This inner half of a left arm joint, in a worn lifting frame used in mortar dust, carries one end of a swinging lever and ties the joint to the upper arm; 300 are needed a year. Measured from the joint's axis, and in depth from the face where the outer cover bolts on, the lever's 46 mm disc turns at 5.7 to 15.7 mm on a 12 mm journal in a flanged bush (14 × 7 mm, flange 20 × 1 mm), and a 30 mm wide arm bar lies at 24.2 mm, held by four M4 screws from the cover, 10 mm to each side, 30 and 41 mm along the arm. A spring box bolts to the side, 26 mm out, by an M4 screw 36 mm along and 13.9 mm deep, and a lock tube to the end, 46 mm along, by two M3 screws 15.5 mm to each side and 4.7 mm deep; two 4 mm dowels, 21 mm to each side and 39 mm along, place the cover. Over the lever a rope's eye sweeps to 25.5 mm from the axis, at 0.2 to 5.6 mm depth. Its rope runs to an idler in the spring box, centred 32 mm out and 21 mm along, with a rim of 13.2 mm radius at the same depth and a hub of 7.5 mm radius that reaches down to 7.9 mm. The joint passes 40 N·m to the bar, also through a 5 mm stop pin at 18.5 mm radius, and the journal pushes with up to 3.4 kN.

The part is a floor under the lever and a block behind it, milled in one from 7075-T6. The floor is 7.9 mm thick and leaves the lever 0.6 mm. That thickness seats the bush, which sees 3.4 kN / (12 × 7) = 40 MPa if it takes everything, and holds the stop pin. At 40 N·m the pin carries 40 / 0.0185 = 2.2 kN, so its hole goes right through the floor for length.

The tail block is 52 mm wide and stands the full 24.2 mm, so the four screws clamp cover, housing and arm bar in one stack. Its upper 6.1 mm is cut back to 27 mm from the axis, which leaves the rope's eye 1.5 mm, and its side is hollowed to leave the idler 0.6 mm all round. Two ribs, 2.5 mm high, key the bar between them, so the 40 N·m doesn't rest on the screws alone.

A curved pocket in the floor, with 2 mm left under it, and a slot between the screws take out weight. The outside is anodised.

CAD program (CadQuery, mm):

```python
"""Joint housing. x points to the spring box, y along the arm and z out toward the cover; the face where the cover bolts on lies at z = -15.3."""

import math
import cadquery as cq

BOTH = (-1, 1)
PITCH = {2.5: 0.45, 3: 0.5, 4: 0.7, 5: 0.8, 6: 1, 8: 1.25, 10: 1.5, 12: 1.75}
CORE = {2.5: 2.05, 3: 2.5, 4: 3.3, 5: 4.2, 6: 5, 8: 6.8, 10: 8.5, 12: 10.2}
CLEAR = {2.5: 2.9, 3: 3.4, 4: 4.5, 5: 5.5, 6: 6.6, 8: 9}
LEAD = 0.3
FLANGE = 1
END_PLAY = 0.1
STOP_PIN = 4
TIGHT = 0.02
HUB_R = 26
TAIL_Y = (25, 46)
SPLIT_Z = -15.3
FLOOR_Z = -31.6
BASE_Z = -39.5
COVER_DOWEL = (21, 39)
TAIL_SCREWS = [(s * 10, y) for s in BOTH for y in (30, 41)]
JOINT = dict(d=12, bush=14, flange=20, long=7)  # the joint rocks in two PTFE-lined bushes, at 40 MPa under springs and lock together
LEVER_Z = (-31, -21)
ROPE_Z = -18.2
STOP_R = 18.5
STOP_ANGLE = 30
ARM_STOP_PIN = 5
INNER_SEAT = LEVER_Z[0] - END_PLAY - FLANGE
THIMBLE_W = 5.4
EYE_ROOM = 27
TIE = (15.5, -20)
IDLER_AT = (32, 21)
IDLER_RIM = 13.2
IDLER_W = 5.4
IDLER_HUB = 7.5
NEEDLES = (8, 12, 10)  # drawn cup HK 0810, 3.9 kN static; it carries 2.3 kN
BOX_SCREW = (36, 11)
FRAME_EDGE = [(15, 24, 4), (15, 48, 10), (11, 58, 10), (11, 184.5, 4)]


def polar(r, angle):
    return r * math.cos(math.radians(angle)), r * math.sin(math.radians(angle))


def disc(r, low, high, at=(0, 0)):
    return cq.Workplane("XY", origin=(*at, low)).circle(r).extrude(high - low)


def oblong(u0, v0, u1, v1, r, low, high):
    """An upright block with rounded corners."""
    return (
        cq.Workplane("XY", origin=((u0 + u1) / 2, (v0 + v1) / 2, low))
        .rect(abs(u1 - u0), abs(v1 - v0))
        .extrude(high - low)
        .edges("|Z")
        .fillet(r)
    )


def hole(at, d, depth, lead):
    """The room of an upright hole, with a lead-in at its mouth."""
    return (
        cq.Workplane("XZ", origin=at)
        .polyline([(0, 0), (0, -depth), (d / 2, -depth), (d / 2, -lead), (d / 2 + lead, 0)])
        .close()
        .revolve(360, (0, 0, 0), (0, 1, 0))
    )


def tapped(plane, d, depth):
    """A blind thread, with its core hole two pitches deeper; the plane faces out of the work."""
    core = cq.Workplane(plane).circle(CORE[d] / 2).extrude(-depth - 2 * PITCH[d])
    return core.union(cq.Workplane(plane).circle(d / 2).extrude(-depth))


def curved_slot(r, a0, a1, wide, low, high):
    half, middle = wide / 2, (a0 + a1) / 2
    (x0, y0), (x1, y1) = polar(r, a0), polar(r, a1)
    (u0, v0), (u1, v1) = polar(half, a0 - 90), polar(half, a1 + 90)
    return (
        cq.Workplane("XY", origin=(0, 0, low))
        .moveTo(*polar(r + half, a0))
        .threePointArc(polar(r + half, middle), polar(r + half, a1))
        .threePointArc((x1 + u1, y1 + v1), polar(r - half, a1))
        .threePointArc(polar(r - half, middle), polar(r - half, a0))
        .threePointArc((x0 + u0, y0 + v0), polar(r + half, a0))
        .close()
        .extrude(high - low)
    )


def make_joint_housing():
    part = (
        cq.Workplane("XY", origin=(0, 0, BASE_Z))
        .moveTo(-HUB_R, 0)
        .threePointArc((0, -HUB_R), (HUB_R, 0))
        .lineTo(HUB_R, TAIL_Y[1])
        .lineTo(-HUB_R, TAIL_Y[1])
        .close()
        .extrude(SPLIT_Z - BASE_Z)
        .edges("|Z and >Y")
        .fillet(3)
        .faces("<Z")
        .edges()
        .chamfer(1.5)
    )
    part = part.cut(cq.Workplane("XY", origin=(-30, -30, FLOOR_Z)).box(60, TAIL_Y[0] + 30, -FLOOR_Z, centered=False))

    # clears the idler's rim and hub
    for r, wide in ((IDLER_RIM, IDLER_W), (IDLER_HUB, NEEDLES[2])):
        part = part.cut(disc(r + 0.6, ROPE_Z - wide / 2 - 0.5, ROPE_Z + wide / 2 + 0.5, IDLER_AT))
    part = part.cut(disc(EYE_ROOM, ROPE_Z - THIMBLE_W / 2 - 0.5, SPLIT_Z))
    part = part.cut(curved_slot(17.5, 175, 340, 11, BASE_Z + 2, FLOOR_Z))  # lightening pocket
    part = part.cut(disc(JOINT["flange"] / 2 + 0.5, INNER_SEAT, FLOOR_Z))
    part = part.cut(hole((0, 0, INNER_SEAT), JOINT["bush"], INNER_SEAT - BASE_Z, LEAD))
    part = part.cut(
        cq.Workplane("XY", origin=(0, 0, SPLIT_Z)).pushPoints(TAIL_SCREWS).circle(CLEAR[4] / 2).extrude(-30)
    )
    part = part.cut(oblong(-5.5, EYE_ROOM + 1.2, 5.5, TAIL_Y[1] - 3, 3.5, BASE_Z, SPLIT_Z - 4))  # lightening pocket
    part = part.cut(hole((*polar(STOP_R, STOP_ANGLE), FLOOR_Z), ARM_STOP_PIN - TIGHT, FLOOR_Z - BASE_Z, LEAD))
    box_side = cq.Plane((HUB_R, BOX_SCREW[0], ROPE_Z - BOX_SCREW[1]), (0, 1, 0), (1, 0, 0))
    part = part.cut(tapped(box_side, 4, 9))

    for s in BOTH:
        # two ribs key the frame
        part = part.union(oblong(s * (FRAME_EDGE[0][0] + 0.03), 27, s * 19.5, 41, 1, BASE_Z - 2.5, BASE_Z))
        part = part.cut(hole((s * COVER_DOWEL[0], COVER_DOWEL[1], SPLIT_Z), STOP_PIN - TIGHT, 5.5, LEAD))
        tail_end = cq.Plane((s * TIE[0], TAIL_Y[1], TIE[1]), (1, 0, 0), (0, 1, 0))
        part = part.cut(tapped(tail_end, 3, 8))
    return part


result = make_joint_housing()
```
